This frame crosses the middle of a drone's pod and is one of two from which the pod hangs under the wing. With the batteries ahead of it, it carries up to 230 N of pull at 3 g.

Measure from the pod's centre line and parting, z up. The shell's inside is 84 half wide, 97 high and 79 deep. The deck has a slot 20 wide on the centre line; above it the wing's neck offers a pocket 14.3 wide and 3.2 thick, up to z 114.5.

The floor, 100 wide and 3 thick with its top at z -70, runs through. A 3 mm camera sled lies on it and hooks into the frame with a nose 60 wide. Behind the packs a foam strip is bonded on at z -62 to -46; it passes on 100 N. An avionics tray with its underside at z 30 pushes a connector through, 78 wide and up to z 69. Seam strips run along both walls, 14 high about the parting, in to y 82. 150 a year.

The pull has to leave the pod upward, so the frame itself reaches out: a tongue 14 wide goes through the deck into the neck's pocket, up to z 114. In 3 mm birch plywood, 230 N over 14 x 3 mm is 5.5 MPa. About 16 mm of it is bonded in the neck on both faces, at roughly 0.5 MPa.

The outline is laser-cut to the shell less a glue line. The upper window is 100 wide, and its sill at z 30 supports the tray. It leaves a 12 mm rim under the tongue. The slot for the floor is 3.6 higher than the floor, which makes room for the sled's nose with 0.6 to spare.

Two 38 mm holes lighten the lower half. They end 1 mm above the foam strip, so the packs push against solid wood, and 24 mm stays between them. The walls are notched for the seam strips.

The model, in FreeCAD:

```python
"""Bulkhead, drawn flat from the pod's centre line and parting: x runs to starboard, y is the pod's z (up), and the thickness runs aft along z."""

import math
import FreeCAD as App
import Part
from FreeCAD import Vector

SIDES = (-1, 1)  # port, starboard
POD_WALL = 1.0
BOND = 0.1  # glue line round a tube or a frame
SKIN_GAP = 0.18  # glue line between a skin and what is bonded to it
STRIP_T = 1.3
WAIST_STRIP = 7
DRAFT = 2
PLY = 3
FIT = 0.15  # play a side in a sintered or laser-cut socket
PLAY = 0.3  # the same where pieces slide in use
POD_MID = 200  # half the middle shell's length
POD_W, POD_FLAT, POD_DEPTH, POD_H, POD_CROWN, POD_FULL = 85, 51, 80, 98, 2, 2.3  # half width, half the flat belly, below and above the parting
FRAME_RIM = 12
TONGUE_W, TONGUE_TOP = 14, 114
FLOOR_Z = -70
FLOOR_W = 100
TRAY_Z = 30
TRAY_WINDOW = 100


def spline(points, tangents):
    """Edge of a cubic spline through points at unit steps, with these exact derivatives at its ends."""
    last = len(points) - 1
    slopes = [tangents[0]] + [(points[i + 1] - points[i - 1]) * 0.5 for i in range(1, last)] + [tangents[1]]
    # relax the inner slopes until the curvature is continuous
    for _ in range(40):
        for i in range(1, last):
            slopes[i] = ((points[i + 1] - points[i - 1]) * 3 - slopes[i - 1] - slopes[i + 1]) * 0.25
    poles = [points[0]]
    for i in range(last):
        poles += [points[i] + slopes[i] * (1 / 3), points[i + 1] - slopes[i + 1] * (1 / 3)]
    poles.append(points[-1])
    curve = Part.BSplineCurve()
    curve.buildFromPolesMultsKnots(poles, [4] + [2] * (last - 1) + [4], [float(i) for i in range(last + 1)], False, 3)
    return curve.toShape()


def quarter(half, high, full, flat=0.0, draft=DRAFT):
    """Points (y, z) of a quarter section from its widest line to its crown or flat; full 2 is an ellipse, 3 is squarer."""
    points = []
    for k in range(9):
        c, s = abs(math.cos(math.pi * k / 16)), math.sin(math.pi * k / 16)
        r = (c ** full + s ** full) ** (-1 / full)
        points.append((flat + (half - flat - math.tan(math.radians(draft)) * abs(high) * r * s) * r * c, high * r * s))
    return points


def arch(half, high, full, flat=0.0, draft=DRAFT):
    """Edges of half a section, from y = half over the crown to y = -half."""
    right = [Vector(y, z, 0) for y, z in quarter(half, high, full, flat, draft)]
    left = [Vector(-p.x, p.y, 0) for p in reversed(right)]
    rise = Vector(-math.tan(math.radians(draft)) * abs(high), high, 0) * (math.pi / 16)
    fall, across = Vector(rise.x, -rise.y, 0), Vector((flat - half) * math.pi / 16, 0, 0)
    if flat:
        return [spline(right, [rise, across]), Part.LineSegment(right[-1], left[0]).toShape(), spline(left, [across, fall])]
    return [spline(right + left[1:], [rise, fall])]


def pod_row(x, wall=0.0):
    """Half width, half flat, depth and height of the pod's middle shell at x."""
    crown = POD_CROWN * (x / POD_MID) ** 2
    return POD_W - crown - wall, POD_FLAT, POD_DEPTH - wall, POD_H - crown - wall


def panel_of(x, y, r=0.0):
    """A rectangular plate between these limits, with corners of radius r."""
    x, y = sorted(x), sorted(y)
    panel = Part.makeBox(x[1] - x[0], y[1] - y[0], PLY, Vector(x[0], y[0], 0))
    if r:
        panel = panel.makeFillet(r, [e for e in panel.Edges if e.BoundBox.ZLength > PLY / 2])
    return panel


def pod_section(x, inset=0.0):
    """The inside of the middle shell at x as a plate, less the glue line and inset."""
    half, flat, depth, high = pod_row(x, POD_WALL + BOND)
    edges = arch(half - inset, high - inset, POD_FULL) + arch(half - inset, inset - depth, POD_FULL, flat - inset / 4)
    return Part.Face(Part.Wire(edges)).extrude(Vector(0, 0, PLY))


def waist(x):
    """y of a joining strip's inside."""
    def width(u):
        half, flat, depth, high = pod_row(u, POD_WALL + SKIN_GAP)
        drawn = half - math.tan(math.radians(DRAFT)) * WAIST_STRIP
        return min(a + (drawn - a) * (1 - (WAIST_STRIP / h) ** POD_FULL) ** (1 / POD_FULL) for a, h in ((0, high), (flat, depth)))
    return width(x) - STRIP_T * math.hypot(1, width(x + 0.5) - width(x - 0.5))


def waist_notches(x):
    inside = min(waist(x + d) for d in (0, PLY)) - BOND
    return [panel_of((s * inside, s * POD_W), (-WAIST_STRIP - FIT, WAIST_STRIP + FIT)) for s in SIDES]


def floor_notch(top):
    return panel_of((-FLOOR_W / 2 - FIT, FLOOR_W / 2 + FIT), (FLOOR_Z - PLY, top))


def upper_window(x, half, sill):
    return pod_section(x, FRAME_RIM).common(panel_of((-half, half), (sill, 200), 4))


def tongue():
    """Reaches through the deck into the neck, and hangs the pod from it."""
    return panel_of((-TONGUE_W / 2, TONGUE_W / 2), (POD_H - 8, TONGUE_TOP), 1)


frame = pod_section(PLY).fuse(tongue()).removeSplitter()
openings = [floor_notch(FLOOR_Z + PLY + 2 * PLAY), upper_window(PLY, TRAY_WINDOW / 2, TRAY_Z), *waist_notches(0)]
openings += [Part.makeCylinder(19, PLY, Vector(s * 31, -26, 0)) for s in SIDES]
for opening in openings:
    frame = frame.cut(opening)

result = frame.removeSplitter()
Part.show(result)
```
